- The filling opening of a mower's petrol tank.
- Datum: the tank's top face, 2 mm steel with a 45 mm hole.
- A bought cap screws on: M48 × 2, thread 16 mm deep, sealing on the mouth.
- The body's top edge is 92 mm above the datum. The mouth should be no more than 30 mm below that edge, so a can's spout reaches it, and not above it.
- Spout: up to 35 mm.
- The tank tilts to 45 degrees when full, so the joint must be tight.
- Hirers knock it with fuel cans.
- One per mower, 600 a year.

The mouth has to lie between 62 and 92 mm above the tank. At 74 mm it is easy to reach and still 18 mm below the body's edge, which shields it while the cap is off. The closed cap rises 51 mm above the mouth, so it stands 33 mm above the edge, and a knock there goes into the neck.

I turn the neck from thick S235 tube, because the thread needs wall that thin tube hasn't got. The bore is 40 mm, 5 more than the largest spout. The outside is 50 mm, which leaves a 5 mm wall against knocks.

The top 20 mm is turned to 48 mm and threaded, less 4 mm of run-out, so the cap's 16 mm of thread fits exactly. A 1.3 mm chamfer helps it start. At the bottom, a spigot of 44.8 mm, as deep as the sheet is thick, drops into the hole. It centres the neck, and the shoulder above it rests on the tank, where a fillet weld runs all round.

The part in FreeCAD (millimetres):

```python
"""Filler neck."""

import FreeCAD as App
import Part
from FreeCAD import Vector

TUBE_WALL = 2
SPIGOT_PLAY = 0.2
NECK_D = 50
NECK_BORE = 40
NECK_H = 74
NECK_SPIGOT = 45
NECK_THREAD = 48
NECK_THREAD_L = 20

neck = Part.makeCylinder(NECK_D / 2, NECK_H - NECK_THREAD_L)
neck = neck.fuse(Part.makeCylinder(NECK_THREAD / 2, NECK_H)).removeSplitter()  # M48 x 2
top_edges = [e for e in neck.Edges if abs(e.CenterOfMass.z - NECK_H) < 0.001]
neck = neck.makeChamfer(1.3, top_edges)
spigot = Part.makeCylinder((NECK_SPIGOT - SPIGOT_PLAY) / 2, TUBE_WALL, Vector(0, 0, -TUBE_WALL))
neck = neck.fuse(spigot).removeSplitter()
bore = Part.makeCylinder(NECK_BORE / 2, NECK_H + 2 * TUBE_WALL + 2, Vector(0, 0, -TUBE_WALL - 1))
neck = neck.cut(bore)

result = neck
Part.show(result)
```
